A robot's 2.4 GHz radio needs an aerial on its circuit board, inside a plastic tube of 44.4 mm bore. Take the tube's axis as datum, with x along it. The board is 1.6 mm thick, its top face is 1.6 mm below the axis, and the hole for the aerial, 1 mm across, is at x = -19, 12.5 mm in front of the axis. Above that hole the bore leaves 19.9 mm of height. Toward the middle the space over the board is free up to x = 10. The board slides in along the tube with the aerial already soldered on, so it must keep its shape in handling. It carries no other load; 300 a year.

A quarter wave at 2.4 GHz is 300 / 2.4 / 4 = 31 mm, and only 19.9 mm of height is free, so a straight wire does not fit. This one rises 13 mm and then turns along the tube, reaching 19.3 mm toward the middle. With a 3 mm bend radius that makes 31 mm of wire above the board.

Brass wire of 0.8 mm solders well and is stiff enough to stand by itself while the board slides in. The leg runs 2.6 mm down, through the board and 1 mm out below, for a sound joint. A single bend in one plane is all the shaping it needs.

The part in FreeCAD (millimetres):

```python
"""Aerial. A quarter wave at 2.4 GHz, from the board's top face at z = 0."""

import FreeCAD as App
import Part
from FreeCAD import Vector

AERIAL_D = 0.8
AERIAL_LEG = 2.6
AERIAL_RISE, AERIAL_REACH, AERIAL_BEND = 13, 19.3, 3  # 31 of wire over the board

bend_z = AERIAL_RISE - AERIAL_BEND

upright = Part.makeCylinder(AERIAL_D / 2, AERIAL_LEG + bend_z, Vector(0, 0, -AERIAL_LEG))

section = Part.Face(Part.Wire(Part.makeCircle(AERIAL_D / 2, Vector(0, 0, bend_z))))
bend = section.revolve(Vector(AERIAL_BEND, 0, bend_z), Vector(0, 1, 0), 90)

arm = Part.makeCylinder(
    AERIAL_D / 2, AERIAL_REACH - AERIAL_BEND, Vector(AERIAL_BEND, 0, AERIAL_RISE), Vector(1, 0, 0)
)

result = upright.multiFuse([bend, arm]).removeSplitter()
Part.show(result)
```
